Every time a robot picks up a tool, sprung pins on the tool touch fixed contacts on the robot side. Design one such contact. Its front face is the datum.

- It passes 3 A at 24 V DC.
- It is carried by a plastic wall that reaches from the front face to 2 mm behind it, and its face must be flush.
- Neighbouring contacts stand 3.5 mm away.
- A circuit board, 1.2 mm thick, has its near side 7.1 mm behind the face. The hole for this contact is 1.1 mm. The contact must support the board at that distance and connect to it.
- The pins push it backward at each change, and it must not loosen in a million of them.
- The air is humid.
- The yearly need is 13,500.

At 13,500 a year, a small part turned from C360 brass rod suits well: it conducts, cuts fast and solders. Gold over nickel keeps the face from tarnishing in damp air.

The head is 2.3 mm across, a fair target for a pin, and leaves 1.2 mm to its neighbour. Plastic is moulded round the contact. The head's step, 0.6 mm down, rests on it against the push of the pins, and a 1.4 mm groove between 1 and 1.6 mm down keys the shank both ways within the 2 mm wall.

The 1.8 mm shank ends in a shoulder at 7.1 mm, on which the board lies, so all the contacts together set its height. A 0.8 mm tail goes through the board and stands out 1 mm for the solder. At 3 A it carries 3 / 0.5 = 6 A/mm² over a very short length.

The part in CadQuery (millimetres):

```python
"""Contact pad. Moulded into the cover. Its face is z = 0; the board lies on the shoulder at its tail."""

import cadquery as cq

EDGE = 0.3  # broken edges and lead-ins
SMALL_EDGE = 0.2
MODULE_FACE_Z = -3.5
PAD_D = 2.3
PAD_HEAD_H = 0.6
PAD_SHANK_D = 1.8
PAD_GROOVE = (1.4, -1.6, -1)  # keys it in the plastic: diameter, from and to
PAD_TAIL = (0.8, 2.2)  # soldered through the board: diameter and length
PLUG_Z = -11.2
BOARD_T = 1.2
BOARD_Z = PLUG_Z - BOARD_T / 2
PAD_SHOULDER_Z = BOARD_Z + BOARD_T - MODULE_FACE_Z  # the board lies on it

head, shank, (neck_d, neck_rear, neck_front) = PAD_D / 2, PAD_SHANK_D / 2, PAD_GROOVE
tail, end = PAD_TAIL[0] / 2, PAD_SHOULDER_Z - PAD_TAIL[1]
pad = (
    cq.Workplane("XZ")
    .polyline([
        (0, 0), (head, 0), (head, -PAD_HEAD_H), (shank, -PAD_HEAD_H), (shank, neck_front), (neck_d / 2, neck_front), (neck_d / 2, neck_rear), (shank, neck_rear),
        (shank, PAD_SHOULDER_Z), (tail, PAD_SHOULDER_Z), (tail, end + EDGE), (tail - SMALL_EDGE, end), (0, end)])
    .close()
    .revolve(360, (0, 0, 0), (0, 1, 0))
)

result = pad
```
